The disc covers the outside of a pool robot's track wheel and stops the belt from walking off. z is measured outwards from the side plate's face.
1. The wheel's web, z 19 to 22, has three windows 120 degrees apart, 3.5 mm along a radius and 8.4 mm across it. Seen from outside, the first ends 22.1 mm along the radius at 0 degrees, and its middle lies 9 mm beside it, clockwise.
2. The hub is 32.9 mm across and ends at z 30.5. Six ribs run out from it, at 8 degrees and every 60 from there, and reach z 29.5.
3. The belt's edge is at z 35.2, its teeth between radii 74.5 and 80 mm. It can push outwards with 40 N. Between the teeth stand the wheel's lugs, which reach a radius of 79.8 mm and end at z 35.5.
4. The axle screw's head reaches z 35.2, on a 15 mm washer. Both must come out with the disc in place.
5. A decorative trim has a 16.2 mm spigot and three 7 mm hooks at radius 45.5 mm and -9, 111 and 231 degrees, facing 0, 90 and 270 degrees, which catch at z 28.
6. The side cover leaves a radius of 81 mm.
7. Sun and pool water; 80,000 a year.

ASA keeps its surface in the sun, and at 80,000 a year the disc and its fastenings should be one injection moulding.

The outer edge, radius 79.5 mm, ends at z 35.5, on the wheel's lugs. That is 0.3 mm outside the belt and in front of its teeth, so it holds the belt on. Walls are 2.5 mm.

Three long hooks reach through the web and catch behind it with square barbs, because the disc never has to leave the wheel. Each arm is 18.8 mm long and 1.8 mm thick at the root. Bending it by the 0.7 mm barb strains it by 1.5 x 1.8 x 0.7 / 18.8² = 0.53 %. Openings in the face let the mould's steel form the barbs without slides.

A ring laps 0.9 mm over the hub to centre the disc, and stops just clear of the ribs. The 16.5 mm middle hole passes screw and washer. Three short walls behind the face catch the trim.

The part in FreeCAD (millimetres):

```python
"""Wheel disc."""

import math
import FreeCAD as App
import Part
from FreeCAD import Vector

TRACK_STEP = 22
TRACK_OUT = 35.5
WEB_Z = TRACK_STEP - 3
BEARING_D = 28
HUB_OUT = 30.5
DISC_R, DISC_FACE, DISC_RIM, DISC_WALL = 79.5, 40.3, 44, 2.5
DISC_HOOK, TRIM_HOOK, DISC_HOLE = (22, -9), (45, -7), 16.5
SHUT_OFF = 4  # degrees by which a face leans where a mould's steel shuts beside it
HOOK_W, HOOK_T, BARB, CATCH_Z = 7, 1.8, 0.7, 28
Z_AXIS = Vector(0, 0, 1)


def tan(angle):
    return math.tan(math.radians(angle))


def outline(points):
    return Part.Face(Part.makePolygon([*points, points[0]]))


def both_sides(half):
    """A symmetric outline from its half at positive x."""
    return [*half, *((-x, y) for x, y in reversed(half) if x)]


def across(points, x0, x1):
    """A profile of (y, z) drawn out along x."""
    return outline([Vector(x0, y, z) for y, z in points]).extrude(Vector(x1 - x0, 0, 0))


def along(points, y0, y1):
    """A profile of (x, z) drawn out along y."""
    return outline([Vector(x, y0, z) for x, z in points]).extrude(Vector(0, y1 - y0, 0))


def turned(profile):
    """A profile of (radius, z) revolved about an upright axis."""
    return outline([Vector(r, 0, z) for r, z in profile]).revolve(Vector(0, 0, 0), Z_AXIS, 360)


def hook_flanks(root, catch, taper):
    """What lies between the sides of a hook that narrows by taper from its root."""
    half = lambda z: (HOOK_W / 2 - 0.2 + (z - catch) * tan(taper), z)
    return across(both_sides([half(catch - 4), half(root)]), -5, 5)


def snap_hook(root, catch, taper=0.6):
    """An arm that hangs from root, with its barb towards +X under the height catch and a lead-in of 22 degrees."""
    lean, tip = (root - catch) * tan(0.6), catch - 3.5
    side = along([(-HOOK_T - lean, root), (0, root), (0, catch), (BARB, catch), (BARB, catch - 1), (-0.3, tip), (-HOOK_T, tip)], -HOOK_W, HOOK_W)
    return side.common(hook_flanks(root, catch, taper)).Solids[0]


def catch_wall(root):
    """What such a hook catches under."""
    inset = (root - CATCH_Z) * tan(0.6)
    side = along([(0.1, root), (2.1, root), (2.1 - inset, CATCH_Z), (0.1 + inset, CATCH_Z)], -6, 6)
    return side.common(across(both_sides([(5 - inset, CATCH_Z), (5, root)]), -1, 3)).Solids[0]


def hook_window(z0, z1):
    return Part.makeBox(HOOK_T + 1.7, 8.4, z1 - z0, Vector(-HOOK_T - 1.6, -4.2, z0))


def hook_places():
    return [App.Placement(Vector(0, 0, 0), App.Rotation(Z_AXIS, 120 * k)) * App.Placement(Vector(*DISC_HOOK, 0), App.Rotation()) for k in range(3)]


def trim_hooks():
    """Places of the trim's three hooks; their barbs face along the axes, which clocks the trim."""
    return [App.Placement(App.Rotation(Z_AXIS, 120 * k).multVec(Vector(*TRIM_HOOK, 0)), App.Rotation(Z_AXIS, way)) for k, way in enumerate((0, 90, 270))]


def hook_blade():
    """The drafted room in front of a disc's hook, from its barb up through the disc's face."""
    side = along([(0, WEB_Z), (2, WEB_Z), (3.6, DISC_FACE), ((WEB_Z - DISC_FACE) * tan(0.6), DISC_FACE)], -6, 6)
    return side.common(hook_flanks(DISC_FACE, WEB_Z, SHUT_OFF)).Solids[0]


def placed(shape, places):
    return [shape.transformed(place.toMatrix()) for place in places]


back = DISC_FACE - DISC_WALL
cover = turned([(0, DISC_FACE), (69, DISC_FACE), (73.5, DISC_RIM), (DISC_R - 0.3, DISC_RIM), (DISC_R, TRACK_OUT), (DISC_R - DISC_WALL, TRACK_OUT), (DISC_R - DISC_WALL - 0.3, DISC_RIM - DISC_WALL), (74.4, DISC_RIM - DISC_WALL), (69.9, back), (0, back)])
cover = cover.makeFillet(2.5, [e for e in cover.Edges if isinstance(e.Curve, Part.Circle) and (abs(e.CenterOfMass.z - DISC_RIM) < 0.01 or abs(e.CenterOfMass.z - DISC_FACE) < 0.01)])

# pilot ring on the hub, hooks, catches for the trim and under it the hole for the axle screw
ring = turned([(BEARING_D / 2 + 2.6, back), (BEARING_D / 2 + 2.7, HUB_OUT - 0.9), (BEARING_D / 2 + 4, HUB_OUT - 0.9), (BEARING_D / 2 + 4.2, back)])
hooks = placed(snap_hook(back, WEB_Z, taper=SHUT_OFF), hook_places())
catches = placed(catch_wall(back), trim_hooks())
cover = cover.fuse([ring] + hooks + catches).removeSplitter()

blades = placed(hook_blade(), hook_places())
windows = placed(hook_window(back, DISC_FACE), trim_hooks())
hole = Part.makeCylinder(DISC_HOLE / 2, DISC_WALL, Vector(0, 0, back))
cover = cover.cut(blades + windows + [hole]).removeSplitter()

result = cover
Part.show(result)
```
